Two small motors ride behind a robot's turning forearm spindle and drive two shafts through it by belts. This part carries the motors' plate and the shafts' rear bearings. Datum: spindle axis and rear end face, z = 0, counting backward.

- Spindle: four M5 threads on 65 mm, at 45°. A bearing's inner ring, 75 × 81 mm, lies flush with its end and must be held on.
- A fixed boss round it reaches z = 2.
- Shafts at x = ±21.5, in bearings 10 × 26 × 8 with rear faces at z = 15.
- Belt drives fill a 57 mm radius from z = 15 to 62. A key must reach their set screws from +x at z = 20.5 and from −x at z = 56.5.
- Motor plate: seat at z = 63, 159.8 mm spigot, 3.2 mm long, turned to tension the belts; M5 on 132 mm at 35, 145, 215, 325°.
- Motors: their 56 mm square flanges lie on the plate's inner face at y = ±46.5, from z = 57 to 63, with screw heads from z = 53. Their corners reach 78 mm from the axis.
- A linkage passes 87 mm from the axis.
- 50 yearly.

The passing linkage limits the outside, so I make it 172 mm across, which leaves 1 mm. The plate's 160 mm pilot bore then still has a 6 mm rim round it.

The part is a cup, 48 mm deep from its floor to the plate's seat, just enough for the belt drives. At the front an 81 mm pad, 5 mm high, bears on the spindle's end and holds the bearing's inner ring. It also keeps the wide floor 3 mm clear of the fixed boss. The shafts' bearings are sunk 8 mm into the floor, and the spindle's screws go through it with sunk heads.

I turn it from 6061-T6 bar, then mill the room out to 158 mm. That leaves four bosses against the wall, each with an M5 thread for the plate. They stand clear of the belts and beside the motors' flanges, which a solid ring would foul. The wall clears the flanges' corners by 1 mm. Two 4 mm holes in the wall let the key in.

CAD program (OpenSCAD, mm):

```openscad
// Motor console. Here z runs forward, and the spindle's rear end face, the brief's z = 0, lies at z = -116.

$fn = 192;

PULLEY_LONG = 23;
SPINDLE_END = -116;
SPINDLE_BOLTS = 65;
CONSOLE_BOLTS = 132;
CONSOLE_R = 86;
CONSOLE_END = -179;
PLATE_PILOT = 160;
PLATE_SUNK = 3;
PLATE_SCREWS = [35, 145, 215, 325];
CONSOLE_BOSS = 8.5;
SHAFT_SIDE = 21.5;
SET_SCREW_AT = 5.5;
BELT_PLANES = [-147.5, -161.5];

floor_z = SPINDLE_END - 15;
rim = CONSOLE_END - PLATE_SUNK;
wall = PLATE_PILOT / 2 - 1;
spigot_r = 81 / 2;
edge = 0.5;
eps = 0.01;

module body() {
    pilot_r = PLATE_PILOT / 2;
    shoulder = SPINDLE_END - 5;
    rotate_extrude()
        polygon([
            [0, CONSOLE_END],
            [pilot_r, CONSOLE_END],
            [pilot_r, rim + edge],
            [pilot_r + edge, rim],
            [CONSOLE_R - edge, rim],
            [CONSOLE_R, rim + edge],
            [CONSOLE_R, shoulder - edge],
            [CONSOLE_R - edge, shoulder],
            [spigot_r, shoulder],
            [spigot_r, SPINDLE_END - edge],
            [spigot_r - edge, SPINDLE_END],
            [0, SPINDLE_END]
        ]);
}

module room() {
    offset(r = 9) offset(delta = -9)
        difference() {
            circle(wall);
            for (turn = PLATE_SCREWS)
                rotate(turn)
                    hull()
                        for (k = [1, 1.5])
                            translate([k * CONSOLE_BOLTS / 2, 0])
                                circle(CONSOLE_BOSS);
        }
}

// Bored seat with a lead-in chamfer, and the hole through its bottom.
module shaft_seat(d = 25.99, depth = 8, lead = 0.5, through_d = 20) {
    translate([0, 0, -eps]) {
        cylinder(h = depth + eps, d = d);
        cylinder(h = lead + eps, r1 = d / 2 + lead + eps, r2 = d / 2);
        cylinder(h = SPINDLE_END - floor_z + 2 * eps, d = through_d);
    }
}

module console_bolt(d = 5.5, wide = 9.5, deep = 5.5) {
    translate([0, 0, -eps]) {
        cylinder(h = SPINDLE_END - floor_z + 2 * eps, d = d);
        cylinder(h = deep + eps, d = wide);
    }
}

// Tapped hole; it is drilled three pitches deeper than its thread.
module tap(m = 5, pitch = 0.8, core = 4.2, depth = 12) {
    end = depth + 3 * pitch;
    rotate_extrude()
        polygon([
            [0, -eps],
            [m / 2, -eps],
            [m / 2, depth],
            [core / 2, depth],
            [core / 2, end],
            [0, end + core / 2 / tan(70)]
        ]);
}

difference() {
    body();

    // it leaves a boss under each of the plate's screws
    translate([0, 0, CONSOLE_END - eps])
        linear_extrude(floor_z - CONSOLE_END + eps)
            room();

    for (s = [1, -1])
        translate([s * SHAFT_SIDE, 0, floor_z])
            shaft_seat();

    for (turn = [45 : 90 : 315])
        rotate(turn)
            translate([SPINDLE_BOLTS / 2, 0, floor_z])
                console_bolt();

    for (turn = PLATE_SCREWS)
        rotate(turn)
            translate([CONSOLE_BOLTS / 2, 0, CONSOLE_END])
                tap();

    // a key reaches the pulleys' set screws
    for (k = [0, 1]) {
        s = 1 - 2 * k;
        translate([s * (CONSOLE_R + eps), 0, BELT_PLANES[k] + s * (PULLEY_LONG - 6.5 - SET_SCREW_AT)])
            rotate([0, -90 * s, 0])
                cylinder(h = 8 + eps, d = 4);
    }
}
```
